Needed: 800 seals a year to keep dust and splashes out of a robot joint where its plastic rear cover meets the metal body.

- The body's rim is a flat ring, 200 mm inside and 210 outside.
- The cover's edge above it is a ring 204 mm inside and 210 outside.
- Four screw bosses reach inward from the rim, level with it. Four feet on the cover stand on them and hold the gap at 1.4 mm. They lie on a 192 mm circle, each 8.8 mm in diameter at most.
- The seal must not hold the feet off the bosses or show outside the joint.
- Protection: IP54. A fitter opens the cover for repairs, and the seal should stay with the cover.

A moulded cover is never quite flat, so the seal must yield easily and follow it. Closed-cell foam does that with little screw force, and a flat ring can be die cut from self-adhesive sheet. The adhesive side goes on the cover and keeps the two together when it is lifted off.

The foam is 2 mm thick. In the 1.4 mm gap it is squeezed by 30 %, and the feet stop it being crushed further.

The feet reach out to a diameter of 192 + 8.8 = 200.8 mm, so the inside is 202 and clears them. The outside is 209.6, just within the joint's 210. That leaves a ring 3.8 mm wide, of which 2.8 mm lies under the cover's edge.

The model, in build123d:

```python
"""Large cap gasket."""

import math
from types import SimpleNamespace as Sizes
from build123d import *

SINK_UNDER = 0.3  # a countersunk head lies this far under a round face
O_RING = Sizes(d=2, groove=2.7, deep=1.5, nose=4.5, step=1, lead_in=0.7)  # on a spigot's nose, which is stepped down so that the ring clears the screw holes


def socket(d, bore, row, wall, m, screw, count, band, pin):
    """A sealed spigot in a socket. A row of radial screws under a cover band clamps the two together; in one of its places a pin in a slot only clocks them"""
    return Sizes(d=d, bore=bore, row=row, pilot=row + m, nose=bore - 2 * O_RING.step, long=row + m + O_RING.nose, inside=bore - 2 * wall, m=m, screw=screw, count=count,
                 band_wide=2 * row - 0.5, seat_r=d / 2 - band, head_r=d / 2 - band - SINK_UNDER, pin=pin, slot_deep=row + (pin + 1) / 2)


SHOULDER_SOCKET = socket(d=178, bore=160, row=12, wall=12, m=8, screw=20, count=24, band=1.5, pin=8)
LARGE_SHELL = Sizes(name="Large", d=210, wall=5, rim=114, top=140, waist=72, chin=92, mouth=92, nose=190, face=132, branch=SHOULDER_SOCKET, blend=3, edge=10, ribs=40, m=4)
GASKET = 2
ARC = "arc"


def corners(points):
    """A closed outline. A third number chamfers that corner; ARC marks the middle of an arc."""
    out = []
    for k, p in enumerate(points):
        if len(p) == 3 and p[2] != ARC:
            for q in (points[k - 1], points[(k + 1) % len(points)]):
                t = p[2] / math.dist(p[:2], q[:2])
                out.append((p[0] + (q[0] - p[0]) * t, p[1] + (q[1] - p[1]) * t))
        else:
            out.append(p)
    return out


def section(points):
    """The half section (r, z) of a round piece."""
    loop = corners(points)
    with BuildSketch(Plane.XZ) as sketch:
        with BuildLine():
            for a, b, c in zip(loop, loop[1:] + loop[:1], loop[2:] + loop[:2]):
                if len(b) == 3:
                    ThreePointArc(a, b[:2], c)
                elif len(a) == 2:
                    Line(a, b)
        make_face()
    return sketch.sketch


def ring(inner, outer, z0, z1):
    return [(inner / 2, z0), (outer / 2, z0), (outer / 2, z1), (inner / 2, z1)]


def gasket_sizes(h):
    return h.d - h.m - 4, h.d - 0.4


h = LARGE_SHELL

with BuildPart() as gasket:
    revolve(section(ring(*gasket_sizes(h), 0, GASKET)), Axis.Z)

result = gasket.part
```
